Thirty times a year we need a carrier for the gearmotor that closes a robot's gripper.

It stands between two parallel plates, 56 mm apart. Each has two 5.5 mm holes for M5 × 16 screws, 6 mm behind the motor's face and 21 mm either side of its axis, which lies midway between the plates. The plates are 4.8 mm thick.

The gearmotor is 42 mm in diameter and sits in front. Its face has a 22 mm pilot, 8 mm long, and four M4 threads on a 34 mm circle, two of them in line toward the plates. An M12 spindle comes out of the pilot and runs to the rear, where a crosshead stays at least 19 mm away from the motor's face.

When the jaws close, the spindle pushes rearward with up to 6.4 kN, so the motor pulls forward, away from your part. It gets wet at times.

The motor pulls away from its seat, so screws through the block hold it by tension: 6.4 kN over four M4 is 1.6 kN each, or 182 MPa. Their heads lie on the rear face.

The block is milled from 6061-T6 plate, 56 by 56 mm and 12 thick, with a 22 mm bore for the pilot. It acts as a beam between the plates. In the middle, bore and screw holes leave 25 mm of width. The moment there is 3,200 × 28 − 1,600 × 17 = 62 N m, and the section modulus 25 × 12²/6 = 600 mm³. The stress is 104 MPa, well within the alloy.

Four M5 threads in the edges take the plates' screws, with 3.5 mm of metal on either side and more than two diameters of engagement. They lie 21 mm off the axis and miss the motor's screws.

The part in OpenSCAD (millimetres):

```openscad
/*
Grip motor block. x runs forward along the motor's axis, so the way named REAR is the front here.
The motor's face lies at x = 258, and the plates at z = 28 and -28.
*/

$fn = 96;
eps = 0.1;

T5 = 4.76;
PITCH = 0.8;      // M5, ISO 261, coarse
CLEARANCE = 4.5;  // M4, ISO 273, medium

PALM_HALF = 28;
MOTOR_BLOCK_X = [246, 258];
BLOCK_LENGTH = MOTOR_BLOCK_X[1] - MOTOR_BLOCK_X[0];
BLOCK_CHAMFER = 1;
MOTOR_BORE = 22;
MOTOR_RING = 34;

PALM_M = 5;
PALM_LENGTH = 16;
PALM_Y = 21;
PALM_TAPPED_TO = PALM_LENGTH + round(17 * PITCH) / 10;  // past the screw's tip by the tap's lead

// Blind threads; the tap drill goes two and a half pitches further.
module tapped(m, pitch, depth) {
    core = m - pitch;
    deeper = depth + 2.5 * pitch;
    rotate_extrude()
        polygon([
            [0, 0], [m / 2, 0], [m / 2, -depth], [core / 2, -depth],
            [core / 2, -deeper], [0, -deeper - 0.3 * core]
        ]);
}

// A square with its corners chamfered.
module chamfered_square(size, c) {
    hull() {
        square([size, size - 2 * c], center = true);
        square([size - 2 * c, size], center = true);
    }
}

module motor_holes() {
    circle(d = MOTOR_BORE);
    for (k = [0:3])
        rotate(90 * k)
            translate([MOTOR_RING / 2, 0])
                circle(d = CLEARANCE);
}

difference() {
    translate([MOTOR_BLOCK_X[0], 0, 0])
        rotate([90, 0, 90])
            difference() {
                linear_extrude(BLOCK_LENGTH)
                    chamfered_square(2 * PALM_HALF, BLOCK_CHAMFER);
                translate([0, 0, -eps])
                    linear_extrude(BLOCK_LENGTH + 2 * eps)
                        motor_holes();
            }

    // The palm plates' screws, measured from under their heads.
    for (side = [0, 1], y = [-PALM_Y, PALM_Y])
        mirror([0, 0, side])
            translate([(MOTOR_BLOCK_X[0] + MOTOR_BLOCK_X[1]) / 2, y, PALM_HALF + T5])
                tapped(PALM_M, PITCH, PALM_TAPPED_TO);
}
```
